- Job: a stub axle that carries and drives one wheel of a sewer crawler. All positions are distances from the machine's middle.
- Needle bearing, 12 mm bore: 33 to 43 mm. Its needles run straight on the axle.
- Drive gear with a hexagon bore, 14.15 mm across flats: 44.4 to 52 mm.
- Ball bearing 20 x 42 x 12: 55 to 67 mm.
- Lip seal for a 24 mm track: 68.3 to 75.3 mm, pushed on from the inner end.
- Wheel hub: a 40 mm socket with its floor at 80 mm, two 5.1 mm holes 15.5 mm either side of the centre, and a hole for an M8 screw.
- Wheel: 267 mm in diameter, its middle at 147 mm. Worst load 235 N down with 165 N sideways at the tread; torque 25 N·m.
- Sewage and grit outside the seal.
- 600 a year.

Needles and a seal lip both run on this part, and its outer end is in sewage. That asks for a hard steel that resists rust: stainless 420, bought toughened and turned, then induction-hardened and ground under bearings and seal.

The diameters rise outward, 12, 20 and 24 mm, so everything slides on from the inner end. A 2 mm ramp from 22 to 24 mm spreads the seal's lips onto their track without cutting them. The gear sits on a milled 14 mm hexagon, between a shoulder and a circlip. A second circlip groove holds the ball bearing.

The wheel's load gives 235 x 0.086 + 165 x 0.1335 = 42 N·m at the ball bearing. It falls to 26 N·m where the hexagon meets the 20 mm part, which gives 26,000 / (0.104 x 14³) = 91 MPa there.

The flange, 4.3 mm thick, centres the hub. Two pressed 5 mm pins carry the torque, so the M8 screw only has to clamp.

The part in CadQuery (millimetres):

```python
"""Axle. z is the distance from the robot's middle. A ramp leads the seal's lips onto their track; the wheel's hub is screwed to the flange."""

import math
import cadquery as cq

PITCH = {2: 0.4, 2.5: 0.45, 3: 0.5, 4: 0.7, 5: 0.8, 6: 1, 8: 1.25, 12: 1.5}
BEARINGS = {"6004": (20, 42, 12), "6804": (20, 32, 7), "6801": (12, 21, 5), "688": (8, 16, 5)}
CIRCLIPS = {8: (6, 12, 0.7), 12: (11.5, 16, 1), 20: (19, 23.6, 1.2)}  # groove, outside, thickness: on 8 an E-type DIN 6799, which has no lugs; the others DIN 471
RUN = 0.04
P7 = 0.02
LEAD_IN = 0.5
END_PLAY = 0.2
CORE = 43
BAY = 33
TRAIN_W = 10
TRAIN_X = CORE + END_PLAY
JOURNAL_D, AXLE_HEX, AXLE_D, SHOULDER_D, AXLE_SEAL, FLANGE_D, GEAR_RECESS = 12, 14, 20, 22, (24, 35, 7), 40, (21, 1.2)
AXLE_BEARING_X = 55
FLANGE_X = 75.7
HUB_X = 80
DRIVE_PINS = [(s * 15.5, 0) for s in (1, -1)]
SHOULDER_X, AXLE_HEX_X = AXLE_BEARING_X + BEARINGS["6004"][2], (TRAIN_X + GEAR_RECESS[1], TRAIN_X + TRAIN_W - GEAR_RECESS[1])


def turned(profile):
    """Revolves (radius, height) corners about the z axis."""
    return cq.Workplane("XZ").polyline(profile).close().revolve(360, (0, 0, 0), (0, 1, 0))


def flats(af, start, end):
    """A hexagon on a shaft, with a lead-in at its start."""
    hexagon = cq.Workplane("XY", origin=(0, 0, start)).polygon(6, 2 * af / math.sqrt(3)).extrude(end - start)
    return hexagon.cut(turned([(af / 2, start), (af, start), (af, start + af / 2)]))


def clip_groove(d, face, way, play=0.1):
    """The groove for a circlip that bears on this face; way is +1 or -1 along z."""
    root, _, thick = CIRCLIPS[d]
    end = face + way * (thick + play)
    return turned([(root / 2, face), (d, face), (d, end), (root / 2, end)])


track = AXLE_SEAL[0]
start = BAY + END_PLAY
journal_r, flange_r = JOURNAL_D / 2, (FLANGE_D - RUN) / 2
shaft = turned([
    (0, start),
    (journal_r - LEAD_IN, start),
    (journal_r, start + LEAD_IN),
    (journal_r, AXLE_HEX_X[1]),
    (AXLE_D / 2, AXLE_HEX_X[1]),
    (AXLE_D / 2, SHOULDER_X),
    (SHOULDER_D / 2, SHOULDER_X),
    (track / 2, SHOULDER_X + 2),
    (track / 2, FLANGE_X),
    (flange_r, FLANGE_X),
    (flange_r, HUB_X - LEAD_IN),
    (flange_r - LEAD_IN, HUB_X),
    (0, HUB_X),
])

part = (
    shaft
    .union(flats(AXLE_HEX, *AXLE_HEX_X))
    .cut(clip_groove(JOURNAL_D, AXLE_HEX_X[0], -1))
    .cut(clip_groove(AXLE_D, AXLE_BEARING_X, -1))
)

# drive pins, and a blind M8 thread for a screw that reaches 15 in
result = (
    part
    .copyWorkplane(cq.Workplane("XY", origin=(0, 0, HUB_X)))
    .pushPoints(DRIVE_PINS).hole(5 - P7, HUB_X - FLANGE_X)
    .pushPoints([(0, 0)]).hole(8, 15 + 1.6 * PITCH[8])
    .pushPoints([(0, 0)]).hole(8 - PITCH[8], 15 + 3.3 * PITCH[8])
)
```
